This is the floor of a guide robot's base, its underside 70 mm above ground; x runs ahead and y left from the middle of the drive axle. It fits inside a 3 mm shell of 400 x 384 mm at its foot (ends R300, corners R80), which leans in by 2 mm at the plate's height, and clears a 264 x 106 mm battery pack centred at x -6 (its cradle, 111 mm wide and 148 mm over its flanges, is screwed on under the plate), tyres 140 x 44 at y ±155, and 22 mm rocker arms at y ±104 with 36 mm castor heads at x 122. Each arm's fork loads it with 180 N and stands at y ±104 on two 4 mm dowels, 37 mm apart at x 54, and two M5 screws at x 92, square within 0.2 degrees; rear castors (M10, up to 150 N each) sit at (-123, ±106), and M6 spacers at (150, ±50), (-28, ±82) and (-150, ±52) tie it to a deck above. Lighter fittings bring their own hole patterns; 400 a year.

The part is flat and full of holes, so it is laser-cut from 4 mm steel, then drilled and tapped in a jig, zinc plated, and reamed last in the same jig: 8 µm of zinc would narrow a 4.02 mm hole to 4.004 mm, too tight for a dowel of up to 4.012 mm. The battery and wheel openings leave strips of only 19.5 mm beside the battery. I choose S355 for these, and the deck above shares the bending through the spacers.

The outline follows the shell's foot 12 mm inside its face, which leaves about 7 mm to the shell's inner face at the plate's height. The arms get 1.5 mm on each side, and a 42 mm hole clears each front castor's head.

Squareness comes from the dowel holes. One is reamed to 4.02 mm and places the fork. The other is 4.15 mm, so it takes up scatter in the dowels' distance and still holds the angle: about 0.085 mm of play over 37 mm is 0.13 degrees. Most light fittings screw into threads in the plate itself, which saves loose nuts.

The model, in FreeCAD:

```python
"""Chassis plate."""

import math
import FreeCAD as App
import Part
from FreeCAD import Vector

BASE_L, BASE_W, BOW_R, CORNER_R = 400, 384, 300, 80
SHEET = 2
PLATE_T = 4
CLEAR = {3: 3.4, 4: 4.5, 5: 5.5, 6: 6.6, 8: 9, 10: 10.5, 12: 12.5}  # clearance holes; tapped holes are drawn at the thread's size
LOOSE_SKIRT = 5.5


def both(*points):
    """Each point of the plan on the right and on the left."""
    return [(x, s * y) for x, y in points for s in (-1, 1)]


PLATE_Z = 70
PLATE_INSET = 12
SPACERS = both((150, 50), (-28, 82), (-150, 52))
BATTERY_X = -6
BATTERY_L = 264
BATTERY_W = 106
BATTERY_PLAY = 0.5
BATTERY_PLUG_Y = -24
CRADLE_HALF = BATTERY_W / 2 + BATTERY_PLAY + SHEET
CRADLE_SCREWS = both((88, 66), (-100, 66))
STRAP_SCREWS = both((30, 66))
SKIRT_SCREWS, SHELL_SCREWS = both((90, 170), (-90, 170), (-176, 42)), both((147, 125), (177, 28), (-133, 150))
GROMMET_HOLE = 26
PLATE_GROMMET = (-158, BATTERY_PLUG_Y)
WHEEL_ROOM = 77
ARM_Y = 104
ARM_W = 22
ARM_PLAY = 1.5
LEAD_IN = 0.3
FORK_X0 = 46
CHEEK_Y = 18.5
FORK_SCREWS = both((92, CHEEK_Y))
FORK_DOWELS = both((54, CHEEK_Y))
DOWEL_SLIP, DOWEL_FREE = 4.02, 4.15  # their holes in the plate: one places the fork, the other clocks it within 0.15 degrees and takes up the scatter of their distance
FRONT_CASTOR_X, REAR_CASTORS = 122, both((-123, 106))
CASTORS = both((FRONT_CASTOR_X, ARM_Y)) + REAR_CASTORS
CASTOR_STEM = 10
CASTOR_ROOM = 21
TAIL_WHEEL_SCREWS = [(-178, 0), (-154, 0)]
CLIFFS = both((165, 80), (-164, 74))
CLIFF_D = 12
GUIDES = [(174, 0), *both((136, 142))]
BUMPER_POSTS = both((165, 57))
HOLDER_SCREWS = both((143, 33))
COLLAR_AT = (140, 0)
COLLAR_HOLE = 12
SIDES = (-1, 1)  # right, left


def bowed(half, ahead, behind, bow, corner):
    """An outline with flat sides at y = +-half, bowed ends that reach to x = ahead and -behind, and round corners."""
    turn, ends, edges = math.asin((half - corner) / (bow - corner)), [], []
    for s, reach in ((1, ahead), (-1, behind)):
        x = reach - bow + (bow - corner) * math.cos(turn)
        arc = [(x + corner * math.cos(a), half - corner + corner * math.sin(a)) for a in (math.pi / 2, (math.pi / 2 + turn) / 2, turn)]
        ends.append([Vector(s * x, s * y, 0) for x, y in [*((x, -y) for x, y in arc), (reach, 0), *arc[::-1]]])
    for points, following in zip(ends, ends[::-1]):
        edges += [Part.Arc(*points[k:k + 3]).toShape() for k in (0, 2, 4)]
        edges.append(Part.LineSegment(points[-1], following[0]).toShape())
    return Part.Face(Part.Wire(edges))


def base_plan(inset):
    return bowed(BASE_W / 2 - inset, BASE_L / 2 - inset, BASE_L / 2 - inset, BOW_R - inset, CORNER_R - inset)


def under_forks(points):
    """Points of a fork's sole, under the right fork and then the left."""
    return [(x, s * ARM_Y + y) for s in SIDES for x, y in points]


def upright_edges(shape):
    """The edges through the plate's thickness."""
    return [e for e in shape.Edges if abs(e.CenterOfMass.z - PLATE_Z - PLATE_T / 2) < 0.001]


inner, outer, heel, nose = ARM_Y - ARM_W / 2 - ARM_PLAY, ARM_Y + ARM_W / 2 + ARM_PLAY, FORK_X0 - 2, FRONT_CASTOR_X + CASTOR_ROOM
up = Vector(0, 0, PLATE_T)
plate = base_plan(PLATE_INSET).translated(Vector(0, 0, PLATE_Z)).extrude(up)

window_l = BATTERY_L + 2 * BATTERY_PLAY
window = Part.makeBox(window_l, 2 * CRADLE_HALF, PLATE_T, Vector(BATTERY_X - window_l / 2, -CRADLE_HALF, PLATE_Z))
plate = plate.cut(window.makeFillet(3, upright_edges(window)))

for s in SIDES:  # room for wheel, brake, the motor's lead, and the arm with its castor
    opening = [(-WHEEL_ROOM, 190), (-WHEEL_ROOM, 130.5), (-heel, 130.5), (-heel, inner), (-14, inner), (-14, 75), (heel, 75), (heel, inner),
               (nose, inner), (nose, outer), (heel, outer), (heel, 130.5), (WHEEL_ROOM, 130.5), (WHEEL_ROOM, 190)]
    points = [Vector(x, s * y, PLATE_Z) for x, y in opening][::s]
    plate = plate.cut(Part.Face(Part.makePolygon(points + points[:1])).extrude(up))

corners = []
for e in upright_edges(plate):
    x, y = e.CenterOfMass.x, abs(e.CenterOfMass.y)
    if -WHEEL_ROOM - 1 < x < nose + 1 and 70 < y and (x < WHEEL_ROOM + 1 or y < outer + 1):
        corners.append(e)
plate = plate.makeFillet(3, corners)

holes = {4: SHELL_SCREWS + CRADLE_SCREWS + STRAP_SCREWS + HOLDER_SCREWS, 5: GUIDES, CLEAR[4]: TAIL_WHEEL_SCREWS, CLEAR[6]: SPACERS, CLEAR[8]: BUMPER_POSTS,
         CLEAR[CASTOR_STEM]: REAR_CASTORS, CLEAR[CLIFF_D]: CLIFFS, COLLAR_HOLE: [COLLAR_AT], GROMMET_HOLE: [PLATE_GROMMET]}
holes.update({d: under_forks([at]) for d, at in zip((DOWEL_SLIP, DOWEL_FREE), FORK_DOWELS)})
cutters = []
for d, points in [*holes.items(), (CLEAR[5], under_forks(FORK_SCREWS)), (LOOSE_SKIRT, SKIRT_SCREWS)]:
    cutters += [Part.makeCylinder(d / 2, PLATE_T, Vector(x, y, PLATE_Z)) for x, y in points]
for x, y in CASTORS[:2]:  # the front 60 degrees of the castor's room lie within the arm's opening
    room = Part.makeCylinder(CASTOR_ROOM, PLATE_T, Vector(x, y, PLATE_Z), Vector(0, 0, 1), 300)
    cutters.append(room.rotated(Vector(x, y, PLATE_Z), Vector(0, 0, 1), 30))
plate = plate.cut(cutters).removeSplitter()

rims = [e for e in plate.Edges if isinstance(e.Curve, Part.Circle) and abs(2 * e.Curve.Radius - DOWEL_SLIP) < 0.001
        and abs(e.CenterOfMass.z - PLATE_Z - PLATE_T) < 0.001]
plate = plate.makeChamfer(LEAD_IN, rims)

result = plate
Part.show(result)
```
